This is the outer half of a powered ankle's housing; its partner meets it at the leg's middle plane. Positions are (rearward, up) from the ankle axis.

- Joint: a bush, 14 mm outside and 8 mm long, carrying 2.8 kN. Its flange bears at 25 mm from the middle.
- Drive frame, side face at 25 mm: M4 threads at (−16, 115), (13, 115), (45, 115); 6 mm dowels at (−3, 117), (45, 134).
- Spring stop: M5 threads at (−17.5, 34.5), (−17.5, 22.5), in a spigot 9.5 mm wide and 2.5 mm high.
- A 19 mm roller, 18.2 to 30 mm from the middle, travels from (0, 49) to (0, 91) and pushes sideways with 1.3 kN. Steel strips, 1.2 × 10 mm, line its path.
- Foot: its bracket reaches 23.9 mm to each side of the middle and swings about the axis, from 20° toes up to 35° toes down, rising to 35 mm above it.
- Stay within 36 mm of the middle, and 25 mm below the axis.
- Ten a year.

Bush, roller path and frame must line up, so I cut them into one 7075 half-shell, nearly all from its open side.

The outer face stands at 33 mm, giving an 8 mm side plate and the bush its full seat. Pockets thin the plate to 4 mm where nothing bears. The surrounding walls are 3 mm and end 42 mm or more above the axis, clear of the foot, and the tip narrows to a 17 mm radius round the joint.

The roller's way is 21.85 mm wide: 19.15 for the roller and its play, plus two strips and their glue. Ribs 3 mm thick back the strips. The way's floor, 2.8 mm thick, stays shut. A 41 × 12 mm slot through it would let a finger in: the roller runs 0.2 mm behind the plate and would pass both ends of the slot, and so shear a fingertip.

One dowel enters a round hole, the other a slot, so small spacing errors don't bind. A close pocket takes the stop's spigot, sparing its screws the shear.

The model, in CadQuery:

```python
"""Left ankle shell, in the shank's frame.

The origin is on the knee axis, 408 above the ankle axis and 6 ahead of it; x points to the rear, z up, and -y to the outer side.
"""

import math
import cadquery as cq

SHANK = 408  # knee axis to ankle axis
LINE_X = 6  # pylon and ankle axis, behind the knee axis
ANKLE_DRIVE = (LINE_X, -301)
SEAM, RIB, INNER, RELIEF, GUIDE_FLOOR, OUTER, WALL = 0.15, 19, 25, 29, 30.2, 33, 3
CLEAR = {3: 3.4, 4: 4.5, 5: 5.5, 6: 6.6}
SUNK = 2.24  # a countersunk head, in diameters
SINK_PLAY = 0.2
DOWEL_D = 6
DOWEL_DEPTH = 4.5
DOWEL_FREE = 6.03
DOWEL_PILOT = 5.7
DOWEL_SLOT = 7.2
LEAD_IN = 0.4
CHAMFER = 1
CORNER = 5.5  # inside corners of pockets
ROLLER_D = 19
ROLLER_PLAY = 0.15
TRACK_T = 1.2
RIB_T = 3
TRACK_BOND = 0.15  # glue behind each track; a pair cures against a gauge block as wide as the roller and its play
TRACK_RELIEF = 2.6
BEARING_D = 14
ANKLE_FRAME_SCREWS, ANKLE_FRAME_DOWELS = [(-16, -8), (13, -8), (45, -8)], [(-3, -10), (45, -27)]
ANKLE_TOP, ANKLE_STEP, ANKLE_BACK, ANKLE_FRONT, ANKLE_EDGE = -262, -305, 66, -20.5, 3
TIP_R, TIP_ANGLE = 17, 24
TIP_APEX = -SHANK - TIP_R / math.sin(math.radians(TIP_ANGLE))
TIP_SLOPE = 1 / math.tan(math.radians(TIP_ANGLE))
ANKLE_SHELL = [(-19.5, ANKLE_TOP, 4), (ANKLE_FRONT, -360, 200), (ANKLE_FRONT, TIP_APEX + (LINE_X - ANKLE_FRONT) * TIP_SLOPE, 30), (LINE_X, TIP_APEX, TIP_R),
               (43, TIP_APEX + (43 - LINE_X) * TIP_SLOPE, 60), (46, ANKLE_STEP, 6.5), (ANKLE_BACK, ANKLE_STEP, 4), (ANKLE_BACK, ANKLE_TOP, 4),
               (LINE_X + 14, ANKLE_TOP, 6), (LINE_X, ANKLE_TOP - 8, 14), (LINE_X - 14, ANKLE_TOP, 6)]
ANKLE_MOUTH = [(-40, -365.5), (-40, -440), (60, -440), (60, -358), (20, -358), (0, -365.5)]
ANKLE_POCKETS = [[(20.5, -302), (20.5, -385), (30, -385), (39.5, -364), (41, -302)], [(-13, -266), (-13, -285), (44, -285), (44, -266)]]
ANKLE_GUIDE, ANKLE_RIBS = (-370, -303.5), (-362.5, -311.5)
ANKLE_BLOCK_AT = (LINE_X - 11.5, -SHANK + 42)
CROSS_SCREWS = [(-6, -7.5), (-6, -19.5)]
SPIGOT, SPIGOT_PLAY, SPIGOT_GAP = (9.5, 2.5), 0.05, 0.2  # width and height; one at each end, round both screws, passes the spring stop's load to its shell


def side(y):
    """The side view's plane, y from the middle toward the outer side."""
    return cq.Workplane("XZ", origin=(0, -y, 0))


def shape(corners, radius=0):
    """A sketch through corners (x, y) or (x, y, radius)."""
    points = [c[:2] for c in corners]
    sketch = cq.Sketch().polygon(points + points[:1])
    for c in corners:
        if r := (c[2] if len(c) > 2 else radius):
            sketch = sketch.reset().vertices(cq.selectors.NearestToPointSelector((*c[:2], 0))).fillet(r)
    return sketch.reset()


def inset(corners, by, least=0):
    """The corners of an anticlockwise outline, moved inward."""
    moved = []
    for a, b, c in zip(corners[-1:] + corners[:-1], corners, corners[1:] + corners[:1]):
        u, v = (cq.Vector(q[0] - p[0], q[1] - p[1], 0).normalized() for p, q in ((a, b), (b, c)))
        shift = cq.Vector(-u.y - v.y, u.x + v.x, 0) * (by / (1 + u.dot(v)))
        radius = max(b[2] - math.copysign(by, u.cross(v).z), least)
        moved.append((b[0] + shift.x, b[1] + shift.y, radius))
    return moved


def placed(spots, at, up=1):
    """Spots of a drive in the shank's frame."""
    return [(at[0] + x, at[1] + up * z) for x, z in spots]


ANKLE_SCREWS = {4: placed(ANKLE_FRAME_SCREWS, ANKLE_DRIVE, -1), 5: placed(CROSS_SCREWS, ANKLE_BLOCK_AT)}
ANKLE_DOWELS = placed(ANKLE_FRAME_DOWELS, ANKLE_DRIVE, -1)

TRACK_BACK = (ROLLER_D + ROLLER_PLAY) / 2 + TRACK_T
GUIDE_HALF = TRACK_BACK + TRACK_BOND


def ankle_room():
    """The room inside the walls, less the block that becomes the track ribs."""
    inner = inset(ANKLE_SHELL, WALL, CORNER)
    x, z, _ = (a + (a - b) / 5 for a, b in zip(*inner[:2]))  # the front and rear walls run on out of the open top
    walls = shape([(x, z), *inner[1:7], (ANKLE_BACK - WALL, z)])
    ribs = (
        side(RIB)
        .center(ANKLE_DRIVE[0], sum(ANKLE_RIBS) / 2)
        .rect(2 * (GUIDE_HALF + RIB_T), ANKLE_RIBS[1] - ANKLE_RIBS[0])
        .extrude(INNER - RIB)
        .edges("|Y")
        .fillet(1)
    )
    return (
        side(0).placeSketch(walls).extrude(INNER)
        .union(side(0).placeSketch(shape(ANKLE_MOUTH)).extrude(INNER))
        .cut(ribs)
    )


def guide(x, ends):
    """The rollers' way, with room for a steel track and its glue on each wall."""
    # Where the cutter runs out sideways, so that each track's end meets a flat wall.
    out = TRACK_BACK - TRACK_T / 2
    low, high = ends[0] + TRACK_RELIEF, ends[1] - TRACK_RELIEF
    rise = math.sqrt(TRACK_RELIEF**2 - (GUIDE_HALF - out) ** 2)
    return (
        side(RIB)
        .moveTo(x - out, ends[0])
        .lineTo(x + out, ends[0])
        .threePointArc((x + out + TRACK_RELIEF, low), (x + GUIDE_HALF, low + rise))
        .lineTo(x + GUIDE_HALF, high - rise)
        .threePointArc((x + out + TRACK_RELIEF, high), (x + out, ends[1]))
        .lineTo(x - out, ends[1])
        .threePointArc((x - out - TRACK_RELIEF, high), (x - GUIDE_HALF, high - rise))
        .lineTo(x - GUIDE_HALF, low + rise)
        .threePointArc((x - out - TRACK_RELIEF, low), (x - out, ends[0]))
        .close()
        .extrude(GUIDE_FLOOR - RIB)
    )


def make_left_ankle_shell():
    """A left shell: side plate and half walls, ribs, reliefs and the rollers' way, bearing seat, screw and dowel holes."""
    shell = (
        side(SEAM)
        .placeSketch(shape(ANKLE_SHELL))
        .extrude(OUTER - SEAM)
        .faces("<Y")
        .edges()
        .fillet(ANKLE_EDGE)
        .cut(ankle_room())
        .cut(guide(ANKLE_DRIVE[0], ANKLE_GUIDE))
    )
    for pocket in ANKLE_POCKETS:
        shell = shell.cut(side(INNER).placeSketch(shape(pocket, CORNER - 0.3)).extrude(RELIEF - INNER))

    for size, spots in ANKLE_SCREWS.items():
        shell = (
            shell.copyWorkplane(side(OUTER))
            .pushPoints(spots)
            .cskHole(CLEAR[size], SUNK * size + SINK_PLAY, 90, OUTER - INNER)
        )

    # Bearing seat and first dowel, from the inside; points are (z, x)
    first, second = ANKLE_DOWELS
    shell = (
        shell.copyWorkplane(cq.Workplane("ZX", origin=(0, -INNER, 0)))
        .pushPoints([(-SHANK, LINE_X)])
        .cskHole(BEARING_D, BEARING_D + 2 * CHAMFER, 90)
        .pushPoints([(first[1], first[0])])
        .cskHole(DOWEL_FREE, DOWEL_D + 2 * LEAD_IN, 90, DOWEL_DEPTH)
        .pushPoints([(first[1], first[0])])
        .hole(DOWEL_PILOT, DOWEL_DEPTH + 1)
    )

    # The second dowel's slot, which points at the first.
    angle = math.degrees(math.atan2(second[1] - first[1], second[0] - first[0]))
    slot = side(INNER).pushPoints([second]).slot2D(DOWEL_SLOT, DOWEL_FREE, angle).extrude(DOWEL_DEPTH)

    # The pocket of the spring stop's spigot, round two screws.
    (x, upper), (_, lower) = ANKLE_SCREWS[5]
    width = SPIGOT[0] + SPIGOT_PLAY
    spigot = (
        side(INNER)
        .pushPoints([(x, (upper + lower) / 2)])
        .slot2D(upper - lower + width, width, 90)
        .extrude(SPIGOT[1] + SPIGOT_GAP)
    )
    return shell.cut(slot).cut(spigot)


result = make_left_ankle_shell()
```
